- Job: line the cable passage through a robot joint, and carry the joint's slow turning back to an encoder ring at the rear.
- Datum: the front face of the output hub's floor; distances run rearward along the axis.
- Hub: aluminium, 31 mm bore, from 0 to 7.2 mm. The part is fixed in it on the bench, then both enter the joint from the front.
- Round it, a motor shaft with a 35 mm bore turns 100 times as fast. They must never touch.
- A bearing already in that shaft, 30 mm bore, lies from 139.2 to 143.2 mm.
- The encoder ring, 30 mm bore, goes on last, from 147.4 to 151.4 mm. Its M2.5 set screw must not leave a burr that jams it.
- Leads with plugs up to 20 mm across pass through and twist.
- Load: bearing drag only.
- 200 a year.

Between a 35 mm shaft bore and 20 mm plugs, drawn tube of 32 x 3 mm fits well. It runs 1.5 mm clear of the fast shaft all round, and its 26 mm bore leaves the leads room to twist.

Only the ends are turned. The front is 31.04 mm for 7.2 mm, a press fit of 0.04 mm in the hub, and the step up to 32 mm stops it. The rear is 29.98 mm, so it slides through the bearing without force. That journal starts 1 mm ahead of the bearing, so the step can't push on it.

The tube ends at 151.4 mm, flush with the encoder ring. A flat 0.3 mm deep lies under the set screw; the burr stays below the round surface, and the ring comes off again.

Stainless steel 304 needs no coating, which rubbing leads would wear away. Both bore ends are chamfered by 0.3 mm for the same leads.

The part in OpenSCAD (millimetres):

```openscad
/*
Large output tube. Runs back through the rotor to a bearing in its end, lines the cable bore and carries the output's encoder ring.

z points forward along the axis; the datum, the front face of the hub's floor, lies at z = 30.5, and the tube's rear end at z = -120.9.
*/

$fn = 96;
eps = 0.01;

SLIP = 0.02;

hub_floor = 5.5;
out_z = 25;
back = [-80, -90];
brake = [91, 18, 68];
tube = [32, 26];
steady = [30, 37, 4];
press = 0.04;

SPIGOT = 2;
RING_T = 4;
RING_GAP = 1.3;
RING_ANGLE = 150;
RING_FLAT = 0.3;
BOARD_T = 1.6;
POSTS = [6, 9];
chamfer = 0.3;

brake_z = back[1] - brake[1];
tube_seat = tube[0] - 1;
encoder_z = brake_z - POSTS[0];
ring_z = [encoder_z + RING_GAP, encoder_z - BOARD_T - RING_GAP - RING_T];  // rear faces of the motor's and the output's ring

module output_tube_outline() {
    r = tube[0] / 2;
    seat = (tube_seat + press) / 2;
    journal = (steady[0] - SLIP) / 2;
    bore = tube[1] / 2;
    top = out_z + hub_floor;
    neck = out_z - SPIGOT + 0.3;
    shoulder = ring_z[0] + steady[2] + 1;
    end = ring_z[1];

    polygon([
        [bore, end + chamfer], [bore + chamfer, end],
        [journal - chamfer, end], [journal, end + chamfer],
        [journal, shoulder], [r, shoulder],
        [r, neck], [seat, neck],
        [seat, top - chamfer], [seat - chamfer, top],
        [bore + chamfer, top], [bore, top - chamfer]
    ]);
}

module ring_flat() {
    rotate([0, 0, RING_ANGLE])
        translate([steady[0] / 2 - RING_FLAT, -steady[0] / 2, ring_z[1] - eps])
            cube([1, steady[0], RING_T + eps]);
}

difference() {
    rotate_extrude() output_tube_outline();
    ring_flat();
}
```
